Cover for the electrical gear at the back of a driverless mower. It swings up for service. Datum: the top of a flat metal tray, with x to the rear from the drive axle and y from the middle.

- Area to cover: a rubber kerb on the tray, x -56 to 314, y ±282. The rim must fall outside it.
- In front, the seat's cover ends in a wall at x -66 that leans forward 1 degree.
- Pivots: 8 mm, at x 337, height 18, on lugs with outer faces at y ±230. It must stop at 80 degrees open, where a check cord from the tray to the inside of the front wall comes taut.
- A battery, 140 x 260 mm, is lifted out through the top at x 195. A loose hatch, 190 x 410 mm, covers that opening, centred on x 205 at height 154. Two magnets with M4 studs hold it, at x 211, y ±178.
- One stop switch in each side: opening 90 x 60 mm at x 75, height 96.
- Sun, rain (IPX4), hands. 1,000 a year.

Pivot ears, a collar and a closed front wall all belong to this cover. A thermoformed shell has a cheaper tool, but its ears would be separate pieces to glue on. I mould it in ASA, which stands sunlight unpainted, with one 3 mm wall.

The sides lean in 1.8 degrees and the front wall 1 degree, so that it leaves the mould. The front wall is closed and its foot, at x -63, keeps 3 mm from the seat's cover, so water that enters the seam runs down outside the kerb. In the sun 1 mm would be too little. Warmed by 40 degrees, the 400 mm from pivots to foot grow 1.2 mm more than the aluminium tray, and the seat's cover comes 0.6 mm the other way, so the two covers would press on each other. The 3 mm leave 1.2 mm when hot, and the wall clears the kerb by 4 mm. The steel angle that is glued inside this wall and holds the check cord needs a foot 2 mm shorter to suit, with the cord's hole left where it is. I ask that of its designer.

The opening is 168 x 326 mm and passes the battery. A collar 10 mm high surrounds it under the hatch and keeps rain from running in. A slide forms each switch window.

The two ears taper from 4.6 to 3.2 mm. Their tails meet the tray at 80 degrees and stop the hood. They bear only 10 mm from the pivots, so a push of 50 N on the open hood's edge, 400 mm up, would load them with about 2,100 N. The check cord pulls 138 mm from the pivots and holds the same push with 145 N, so it is tied to come taut just before the tails touch. The pivot holes are drilled in a jig afterwards, which saves two more slides.

CAD program (build123d, mm):

```python
"""Rear hood."""

import math
from collections import namedtuple
from build123d import *

SIDES = (-1, 1)  # left, right
X = Vector(1, 0, 0)
Y = Vector(0, 1, 0)
PITCH = {3: 0.5, 4: 0.7, 5: 0.8, 6: 1, 8: 1.25, 10: 1.5, 12: 1.75, 20: 1.5, 25: 1.5}
CLEAR = {3: 3.4, 4: 4.5, 5: 5.5, 6: 6.6, 8: 9, 10: 11, 12: 13}
Drill = namedtuple("Drill", "at way d depth kind", defaults=["through"])  # kind: through, blind, flat, ream, tap or blind tap


def polar(r, angle, about=(0, 0)):
    return about[0] + r * math.cos(math.radians(angle)), about[1] + r * math.sin(math.radians(angle))


def slope(angle):
    return math.tan(math.radians(angle))


TUB_TOP = 607
TRAY_T = 5
TRAY_Z = TUB_TOP + TRAY_T
WALL = 3
COVER_Y = 299
COVER_DRAFT = 1.8
SEAM_X, SEAM_GAP, SEAM_DRAFT = -64.5, 3, 1  # seat base and hood meet here, each with a closed wall; in the sun they grow 1.8 towards each other
SHOULDER_H = 131
HOOD_H = 154
HOOD_PLAN = [(SEAM_X - 50, -COVER_Y, 30), (326, -COVER_Y, 12), (326, COVER_Y, 12), (SEAM_X - 50, COVER_Y, 30)]
HOOD_PIN = (337, 630)
HOOD_EAR_Y = 230
HOOD_OPEN = 80
HATCH_MAGNET_Y = 178
HATCH_X = 205
HATCH_L = 190
HATCH_W = 410
HATCH_GRIP_X = 6
COLLAR_H = 10
STOP_AT, STOP_WINDOW = (75, 708), (90, 60)


def outline(corners):
    """A flat face through corners (u, v), or (u, v, radius) where they are rounded."""
    spots, turns = [Vector(c[0], c[1]) for c in corners], []
    for k, (corner, spot) in enumerate(zip(corners, spots)):
        back, on = (spots[k - 1] - spot).normalized(), (spots[(k + 1) % len(spots)] - spot).normalized()
        r, half = (corner[2] if len(corner) > 2 else 0), math.radians(back.get_angle(on)) / 2
        turns.append([spot + back * (r / math.tan(half)), spot + (back + on).normalized() * (r / math.sin(half) - r), spot + on * (r / math.tan(half))] if r else [spot])
    edges = []
    for turn, following in zip(turns, turns[1:] + turns[:1]):
        edges += [Edge.make_three_point_arc(*turn)] if len(turn) > 1 else []
        edges += [Edge.make_line(turn[-1], following[0])] if (turn[-1] - following[0]).length > 1e-6 else []
    return Face(Wire(edges))


def inset(corners, by):
    """The corners of an outline that runs anticlockwise, each side moved in by so much (one size, or one a side). Radii follow."""
    by, moved = by if isinstance(by, list) else [by] * len(corners), []
    for k, c in enumerate(corners):
        a, b = ((Vector(*q[:2]) - Vector(*p[:2])).normalized() for p, q in ((corners[k - 1], c), (c, corners[(k + 1) % len(corners)])))
        turn = a.cross(b).Z
        spot = Vector(*c[:2]) + (b * by[k - 1] - a * by[k]) / turn
        moved.append((spot.X, spot.Y, max(c[2] - math.copysign(1, turn) * by[k], 1)) if len(c) > 2 else (spot.X, spot.Y))
    return moved


def oblong(length, width, r, x=0, y=0):
    return [(x + u * length / 2, y + v * width / 2, r) for u, v in ((-1, -1), (1, -1), (1, 1), (-1, 1))]


def stepped(plan, levels, wall=0):
    """A solid that rises from a plan through levels (z, step in). With a wall it is the room inside, which is open below."""
    if wall:
        side = [(-step, z) for z, step in levels]
        side = inset([(-999, side[0][1]), *side, (-999, side[-1][1])], [-1] + [wall] * (len(side) + 1))[1:-1]
        levels = [(z, -u) for u, z in side]
    return Solid.make_loft([Pos(0, 0, z) * outline(inset(plan, step)).outer_wire() for z, step in levels], ruled=True)


def across(corners, y0, y1):
    """A side outline (x, z), drawn out from y0 to y1."""
    return Solid.extrude(Plane.XZ.offset(-y0) * outline(corners), Y * (y1 - y0))


def lengthwise(corners, x0, x1):
    """An end outline (y, z), drawn out from x0 to x1."""
    return Solid.extrude(Plane.YZ.offset(x0) * outline(corners), X * (x1 - x0))


def drills(holes):
    """The room that a list of drilled holes takes. A blind thread has three pitches of core hole and the drill's point below it."""
    room = []
    for hole in holes:
        r, deep = hole.d / 2, hole.depth
        side = [(0, 0), (r, 0), (r, deep), (0, deep)]
        if hole.kind == "blind tap":
            core, end = r - PITCH[hole.d] / 2, deep + 3 * PITCH[hole.d]
            side[3:] = [(core, deep), (core, end), (0, end + core * slope(31))]
        if hole.kind == "blind":
            side[3] = (0, deep + r * slope(31))
        room.append(Plane(hole.at, z_dir=hole.way) * Solid.revolve(Plane.XZ * outline(side), 360, Axis.Z))
    return room


def pockets(bores):
    return [Solid.make_cylinder(b.d / 2, abs(b.top - b.floor), Plane((*b.at, min(b.top, b.floor)))) for b in bores]


def shell(skin, less=(), plus=(), wall=WALL):
    """A moulded cover: its skin less the room inside, with ribs and bosses, less its openings."""
    with BuildPart() as cover:
        add(skin(0))
        add(skin(wall), mode=Mode.SUBTRACT)
        for solid in plus:
            add(solid)
        for solid in less:
            add(solid, mode=Mode.SUBTRACT)
    return cover.part


def pins(spots, d, z0, z1):
    """Round holes along z."""
    return [Solid.make_cylinder(d / 2, z1 - z0, Plane((*spot, z0))) for spot in spots]


def cover_levels():
    return [(0, 0), (SHOULDER_H, SHOULDER_H * slope(COVER_DRAFT)), (HOOD_H, 24)]


def seam_side(way, wall):
    """All that lies behind the seam (way 1) or ahead of it (way -1)."""
    face = lambda z: (SEAM_X + way * (SEAM_GAP / 2 + wall + z * slope(SEAM_DRAFT)), z)
    return across([face(-10), (way * 600, -10), (way * 600, 200), face(200)], -400, 400)


def rear_hood_skin(wall=0):
    with BuildPart() as skin:
        add(stepped(HOOD_PLAN, cover_levels(), wall))
        add(seam_side(1, wall), mode=Mode.INTERSECT)
        add(stepped(oblong(HATCH_L - 7, HATCH_W - 7, 20, HATCH_X), [(HOOD_H - 6, 0), (HOOD_H + COLLAR_H, 0.8)], wall))  # the collar under the hatch
    return skin.part


def hood_ear_wedges():
    y = HOOD_EAR_Y + 2.8
    return [lengthwise([(s * (y - 2.3), 0), (s * (y + 2.3), 0), (s * (y + 1.6), 52), (s * (y - 1.6), 52)], 323.5, 370) for s in SIDES]


HOOD_TAIL = polar((HOOD_PIN[1] - TRAY_Z) / math.sin(math.radians(HOOD_OPEN - 18)), 18)  # it meets the tray when the hood is open
HATCH_MAGNETS = [(HATCH_X + HATCH_GRIP_X, s * HATCH_MAGNET_Y) for s in SIDES]


def hood_windows():
    """The side openings for the stop paddles, which slides form."""
    return [Solid.make_loft([Plane.XZ.offset(-s * y) * outline(oblong(STOP_WINDOW[0] + grow, STOP_WINDOW[1] + grow, 6, STOP_AT[0], STOP_AT[1] - TRAY_Z)).outer_wire() for y, grow in ((291.5, 0), (340, 3))], ruled=True) for s in SIDES]


def hood_mouth():
    return stepped(oblong(HATCH_L - 22, 2 * HATCH_MAGNET_Y - 30, 14, HATCH_X), [(HOOD_H + COLLAR_H - WALL, 0), (HOOD_H + 20, -0.3)])


def rear_hood_moulding():
    x, z = HOOD_PIN[0], HOOD_PIN[1] - TRAY_Z
    ear = across([(x - 15, 0), (x, 0), (x + 14, z - 10), (x + HOOD_TAIL[0], z + HOOD_TAIL[1]), (x - 15, z + 32)], -300, 300)
    return shell(rear_hood_skin, [hood_mouth(), *hood_windows(), *pins(HATCH_MAGNETS, CLEAR[4], HOOD_H, HOOD_H + 20)], [ear & wedge for wedge in hood_ear_wedges()])


REAR_HOOD_HOLES = [Drill((HOOD_PIN[0], s * (HOOD_EAR_Y + 6), HOOD_PIN[1] - TRAY_Z), -Y * s, 8.5, 6) for s in SIDES]
blank = rear_hood_moulding()
holes = REAR_HOOD_HOLES
bores = ()
between = None

with BuildPart() as piece:
    add(blank)
    if between:
        split(bisect_by=Plane.XY.offset(between[0]), keep=Keep.TOP)
        split(bisect_by=Plane.XY.offset(between[1]), keep=Keep.BOTTOM)
    for room in (pockets(bores), drills(holes)):
        if room:
            add(room, mode=Mode.SUBTRACT)

result = piece.part
```
